- Black face of a robot, seen through a smoked visor. It frames a light display and hides what lies round it.
- Datum: the flat seat on the head, leaning back 7 degrees, and the lowest point of the visor's rim on it.
- The visor's inside is an egg-shaped dome, about 140 wide, 210 tall and 49 high over the seat, in mm.
- Display: 120 x 52, upright, bent to radius 66 about a vertical axis, which leaves it 104 across. The middle of its face is 100 up the seat and 43 above it. Its border should not show.
- The display must stay reachable for repair.
- No load, dry, indoors.
- Needed: one a robot, 50 a year.

Between visor and display there is only a thin curved space. The mask is a 1.5 thick dome that follows the visor with a gap of 1. It stays in front of the display by about 1 at the middle of the display's top edge, 3 at its ends and 5 at its bottom edge.

The tape under the rim lifts the crown by 0.15, filler and paint add about 0.15, and a powder print may be out by 0.3. That is 0.6 in all, so with a gap of 0.5 the two could touch and mark the gloss. The gap of 1 leaves 0.4. It is taken from the dome's thickness, which would otherwise be 2, because the inside has no room to move toward the display.

The window is 90 x 46 with corners of radius 6. It covers 7 of the display at each end and 3 above and below, which hides the border and allows for small errors in position. It is cut level, square to the upright display and not to the leaning seat.

Powder-printed PA12 gives dome and window in one step. A formed sheet would need its own tool and a trimming fixture for the window. The outside is filled and painted gloss black.

The flat rim is taped to the seat. There are no screws to see, and the mask can be prised off to reach the display.

The model, in FreeCAD:

```python
"""Face mask. The black face behind the visor, with one window for the display.

Drawn where it sits in the robot: z is the height over the floor, and the face looks to -y.
The brief's datum, the lowest point of the visor's rim, is at about (0, -53, 1531)."""

import math
import FreeCAD as App
import Part
from FreeCAD import Vector

WALL = 2.5
HEAD_ROWS = [(1525, 66, -94, 30, 2.1), (1562, 69, -95, 62, 2.1), (1605, 77, -93, 96, 2.1), (1648, 81, -90, 110, 2.1), (1700, 81, -90, 108, 2.1),
             (1749, 81, -92, 104, 2.1)]
VISOR_FOOT = (0, -54, 1526)
VISOR_LEAN = 7
VISOR_BOND = 0.15
FACE_Z = 1635
FACE_WINDOW = (90, 46)


def between(rows, z):
    """The row at height z, on curves through the given rows that never overshoot them."""
    rates = [[(v - u) / (b[0] - a[0]) for u, v in zip(a, b)] for a, b in zip(rows, rows[1:])]
    slopes = [rates[0], *([2 * p * q / (p + q) if p * q > 0 else 0 for p, q in zip(a, b)] for a, b in zip(rates, rates[1:])), rates[-1]]
    k = min(max(sum(r[0] <= z for r in rows) - 1, 0), len(rows) - 2)
    h = rows[k + 1][0] - rows[k][0]
    t = (z - rows[k][0]) / h
    return [(1 + 2 * t) * (1 - t) ** 2 * a + t * (1 - t) ** 2 * h * p + t * t * (3 - 2 * t) * b + t * t * (t - 1) * h * q
            for a, b, p, q in zip(rows[k], rows[k + 1], slopes[k], slopes[k + 1])]


def spread(values, steps, n):
    """The values at n + 1 even spots along a run, where steps are the lengths from value to value."""
    run = [0]
    for step in steps:
        run.append(run[-1] + step)
    spots, i = [values[0]], 0
    for k in range(1, n):
        s = run[-1] * k / n
        while run[i + 1] <= s:
            i += 1
        spots.append(values[i] + (values[i + 1] - values[i]) * ((s - run[i]) / (run[i + 1] - run[i])))
    return [*spots, values[-1]]


def spline(points, start, end):
    """A cubic spline through points, one unit of parameter apart, with the end derivatives start and end."""
    n = len(points) - 1
    # the derivatives at the points, from the tridiagonal system of a smooth cubic
    factors, rests = [0], [start]
    for i in range(1, n):
        f = 1 / (4 - factors[-1])
        rests.append(((points[i + 1] - points[i - 1]) * 3 - rests[-1]) * f)
        factors.append(f)
    slopes = [end]
    for f, r in zip(reversed(factors), reversed(rests)):
        slopes = [r - slopes[0] * f, *slopes]
    before = [p - m * (1 / 3) for p, m in zip(points, slopes)]
    after = [p + m * (1 / 3) for p, m in zip(points, slopes)]
    poles = [points[0], after[0], *(before[i] * 2 - after[i - 1] for i in range(1, n)), before[n], points[n]]
    curve = Part.BSplineCurve()
    curve.buildFromPolesMultsKnots(poles, [4] + [1] * (n - 1) + [4], [float(i) for i in range(n + 1)], False, 3)
    return curve.toShape()


def section(z, half, y0, y1, n, closed):
    """A superellipse at height z; in a round end, closed runs from 0 to 1 toward the tip."""
    wide, edges = half * (1 - closed ** n) ** (1 / n), []
    across = [wide * math.cos(k * math.pi / 240) for k in range(241)]
    deep = [(y1 - y0) / 2 * math.sqrt(max(max(1 - abs(x / half) ** n, 0) ** (2 / n) - closed ** 2, 0)) for x in across]
    for way in (1, -1):
        fine = [Vector(x, (y0 + y1) / 2 + way * d * (0 < k < 240), z) for k, (x, d) in enumerate(zip(across, deep))]
        steps = [(b - a).Length for a, b in zip(fine, fine[1:])]
        step = min(sum(steps) / 12, 1.5 * deep[120])
        edges.append(spline(spread(fine, steps, 12), Vector(0, way * step, 0), Vector(0, -way * step, 0)))
    return Part.Wire(edges)


def body(rows, wall=0.0, bottom=0, top=0, count=22):
    """A smooth solid through rows. bottom and top close that end over so many mm, round about X. With wall: the room inside, which runs past an open end."""
    z0, z1 = rows[0][0], rows[-1][0]
    lo = z0 + bottom - 0.99 * (bottom - wall) if bottom else z0 - bool(wall)
    hi = z1 - top + 0.99 * (top - wall) if top else z1 + bool(wall)

    def row(z):
        here, below, above = (between(rows, z + d) for d in (0, -3, 3))
        sizes = [here[i] + way * wall * math.hypot(1, (above[i] - below[i]) / 6) for i, way in ((1, -1), (2, 1), (3, -1))]
        closed = max((z0 + bottom - z) / (bottom - wall) if bottom else 0, (z - z1 + top) / (top - wall) if top else 0, 0)
        return (z, *sizes, here[4], closed)

    fine = [row(lo + (hi - lo) * (1 - math.cos(k * math.pi / 160)) / 2) for k in range(161)]
    outline = [(r[0], r[1] * (1 - r[5] ** r[4]) ** (1 / r[4]), (r[3] - r[2]) / 2 * math.sqrt(1 - r[5] ** 2)) for r in fine]
    steps = [math.dist(a, b) for a, b in zip(outline, outline[1:])]
    heights = spread([r[0] for r in fine], steps, count - 1)
    return Part.makeLoft([section(*row(z)) for z in heights], True, False, False, 8)


def head_skin(wall=0):
    return body(HEAD_ROWS, wall, 80, 101, count=18)


VISOR = App.Placement(Vector(*VISOR_FOOT), App.Rotation(Vector(1, 0, 0), 90 - VISOR_LEAN))
FACE_Y = -52


def face_side(start=-VISOR_BOND):
    side = Part.makeBox(300, 300, 150 - start, Vector(-150, -30, start))
    return side.transformed(VISOR.toMatrix())


width, height = FACE_WINDOW
window = Part.makeBox(width, 50, height, Vector(-width / 2, FACE_Y - 50, FACE_Z - height / 2))
window = window.makeFillet(6, [e for e in window.Edges if e.BoundBox.YLength > 1])

part = head_skin(WALL + 0.5).common(face_side())  # 1 inside the visor, which is 2 thick: room for tape, paint and print error
part = part.cut(head_skin(WALL + 2)).cut(window)

result = part
Part.show(result)
```
